- A wheel on the operator's console of a floor scrubber. Staff turn it by hand, and an encoder below reads it.
- Datum: the encoder's axis, at the console's face.
- Shaft: a 16 mm shoulder ends 9 mm above the face. From there a 10 mm end rises to 26 mm, its upper 13 mm threaded M10.
- The encoder's fixed bush, 22 mm across, ends 6 mm above the face.
- A bought ball handle with an M5 stud, 9 mm long, makes quick turns possible.
- Room: 58 mm radius, to the console's edge and the nearest push buttons.
- Load: 50 N from a hand at the rim.
- Wet or gloved hands, cleaning agents; no sharp edges.
- 300 a year.

With 58 mm of room, a 100 mm wheel leaves fingers 8 mm at its edge. It is turned from 6061-T6 bar, as 300 a year doesn't pay for a casting tool.

The bore is 10.2 mm. The wheel sits on the shaft's shoulder, 3 mm above the fixed bush, and an M10 nut clamps it. The rim is 13 mm thick, to fill the hand. The middle is recessed to 7 mm, which brings the seat down to 16 mm above the console and leaves 10 mm of thread for the nut.

The handle screws into an M5 hole 39 mm from the axis, through the full 13 mm, so its 9 mm stud is held over its whole length. Three 14 mm holes go through the web.

The upper rim has a 3 mm chamfer and the lower one 1 mm. Tumbling takes off the remaining burrs, and anodising protects the metal from neutral cleaning agents. Strongly alkaline floor cleaners dissolve the oxide, so their splashes must be wiped off with water at once.

The part in CadQuery (millimetres):

```python
"""Hand wheel."""

import cadquery as cq

WHEEL_Z, WHEEL_HUB, HANDLE_R = (9, 22), 16, 39
HAND_WHEEL = [(5.1, WHEEL_Z[0]), (49, WHEEL_Z[0]), (50, WHEEL_Z[0] + 1), (50, WHEEL_Z[1] - 3), (47, WHEEL_Z[1]), (30, WHEEL_Z[1]), (27, WHEEL_HUB), (5.1, WHEEL_HUB)]

result = (
    cq.Workplane("XZ")
    .polyline(HAND_WHEEL)
    .close()
    .revolve(360, (0, 0), (0, 1))
    .faces(">Z")
    .workplane(origin=(0, 0, 0))
    .pushPoints([(0, HANDLE_R)])
    .hole(5)
    .faces(">Z")
    .workplane(origin=(0, 0, 0))
    .polarArray(19, 30, 360, 3)
    .hole(14)
)
```
